- Job: hide the dark inside of a bench instrument behind the lowest row of air slots in its white front cover, and still let air through.
- Slots: three in a line, each 96.5 long and 6.5 mm high, at 103 mm pitch. Datum: the centre of the middle slot.
- Cover all of the middle slot and at least 60 mm of each outer one; the far ends may stay open.
- It sits against the flat inner face of the cover, which is ABS of flame class V-0; the strip must be of the same class.
- A steel sheet stands 15 mm behind that face. Keep most of this depth free for air.
- No load but its own weight; indoor air.
- 150 a year.

This is a strip of white V-0 ABS sheet, 252 x 16 x 1.5 mm, cut with its holes in one run. ABS bonds to the ABS cover, so no screw shows. At 252 mm it covers the middle slot and 71 mm of each outer one.

The 16 mm height leaves 4.75 mm above and below the 6.5 mm slot for adhesive. Two rows of 37 holes, 3 mm across at 6.5 mm pitch, are staggered by half a pitch; the thinnest web between them is 2.4 mm. The rows keep to the slot's height within half a millimetre, so the bonded margins stay solid. The holes open about 30% of the slot area that the strip covers. At 1.5 mm thick it leaves 13.5 mm of air space behind. The corners are rounded to 2 mm.

The model, in FreeCAD:

```python
"""Vent screen. The pale perforated strip behind the lowest slots.

It lies flat here: X runs along the slots, Y is up, and the centre of the
middle slot is at x = y = 0. The face at z = 1.5 goes against the cover.
"""

import FreeCAD as App
import Part
from FreeCAD import Vector

MESH_PITCH = 6.5
SCREEN = (252, 16, 1.5)
SCREEN_HOLE = 3


def drill(shape, spots, d, depth):
    return shape.cut([Part.makeCylinder(d / 2, depth, at - Vector(0, 0, depth)) for at in spots])


def slab(size, radius, z):
    """A rounded rectangle between two heights over a plane."""
    w, h = size
    box = Part.makeBox(w, h, z[1] - z[0], Vector(-w / 2, -h / 2, z[0]))
    uprights = [e for e in box.Edges if e.BoundBox.ZLength > (z[1] - z[0]) / 2]
    return box.makeFillet(radius, uprights)


w, h, t = SCREEN
p = slab((w, h), 2, (0, t))
count = int(w / MESH_PITCH) - 1
for s in (-1, 1):
    spots = [
        Vector((i - (count - 1) / 2) * MESH_PITCH + s * MESH_PITCH / 4, s * MESH_PITCH / 3, t)
        for i in range(count)
    ]
    p = drill(p, spots, SCREEN_HOLE, t)

result = p
Part.show(result)
```
